A fogging robot's column stands above its frame on two supports, one along each side. This is the left one; 300 are needed a year.

- Datum: the front lower screw, on the frame plate's top. All fixing points lie on one line that runs back from it.
- Below: M6 screws at 0, 86 and 161 mm, driven from above.
- Above: the column's foot plate rests 90.5 mm over the frame plate. Its M6 screws come from above at 136, 180 and 202 mm, with no access for a nut from below.
- A 6 mm m6 dowel at 30 mm positions the foot plate.
- Room: 23 mm towards the robot's middle (a computer), 25 mm outward (the shell's rim), and 215 mm back from the datum.
- Load: 150 N down, centred 50 mm ahead of the datum, and doubled for jolts.
- Indoors and dry.

Two flat seats 90.5 mm apart, with screws in both, suggest a channel. I bend it from 3 mm aluminium 5052, 229 long and 37 wide, with its open side towards the robot's middle. The web stands 22 mm outside the screw line and the flanges reach 15 mm inside it, so both neighbours stay clear.

The doubled load lies ahead of the stool, so its front end takes 300 × 223 / 173 = 387 N. Spread over 60 mm of flange, 19 mm from the web, this gives about 80 MPa, under half of the alloy's yield.

The lower screws have to go in through the top flange, so it has a 13 mm hole above each; a 10 mm screw head passes. The upper screws get clinch nuts in 8.7 mm holes, since nobody can hold a nut there. Everything is laser-cut flat except the dowel's hole, which is reamed to 5.97 after bending so that the dowel presses in.

The model, in CadQuery:

```python
"""Left stool, drawn where it stands in the robot: the datum (front lower screw, on the frame plate's top) is at (32, -142, 266).

+x runs back, +y towards the robot's middle and +z up.
"""

import cadquery as cq

PLATE = 3
CLEAR = {3: 3.4, 4: 4.5, 6: 6.6}
CLINCH = {3: (4.2, 6.3, 1.5), 4: (5.4, 7.9, 2), 6: (8.7, 11, 4)}  # self-clinching nuts: shank, body, height
SEAM_Z = 355
FOOT_Z = SEAM_Z + 1.5
WHEEL_X = -10
CASTOR_REACH = 203
SHELF_Z1 = 266
POST_Y = 142
MID_POST_X = 118
STOOL_X0, STOOL_X1, STOOL_Y0, STOOL_Y1, STOOL_R = 15, 244, 127, 164, 4
STOOL_FEET = [32, MID_POST_X, WHEEL_X + CASTOR_REACH]
COLUMN_BOLT_X = [168, 212, 234]
DOWEL_X = 62
DOWEL_SEAT = 5.97


def block(y1, z0, z1, r):
    """A block as long as the stool, with its two edges at y1 rounded by r."""
    return (
        cq.Workplane("XY", origin=(STOOL_X0, STOOL_Y0, z0))
        .box(STOOL_X1 - STOOL_X0, y1 - STOOL_Y0, z1 - z0, centered=False)
        .edges("|X and >Y")
        .fillet(r)
    )


def holes(z, points, d, depth=5):
    return cq.Workplane("XY", origin=(0, 0, z)).pushPoints(points).circle(d / 2).extrude(depth, both=True)


def make_right_stool():
    return (
        block(STOOL_Y1, SHELF_Z1, FOOT_Z, STOOL_R + PLATE)
        .cut(block(STOOL_Y1 - PLATE, SHELF_Z1 + PLATE, FOOT_Z - PLATE, STOOL_R))
        .cut(holes(SHELF_Z1, [(x, POST_Y) for x in STOOL_FEET], CLEAR[6]))
        .cut(holes(FOOT_Z, [(x, POST_Y) for x in STOOL_FEET], 13))  # for the driver
        .cut(holes(FOOT_Z, [(x, POST_Y) for x in COLUMN_BOLT_X], CLINCH[6][0]))
        .cut(holes(FOOT_Z, [(DOWEL_X, POST_Y)], DOWEL_SEAT))
    )


result = make_right_stool().mirror("XZ")
```
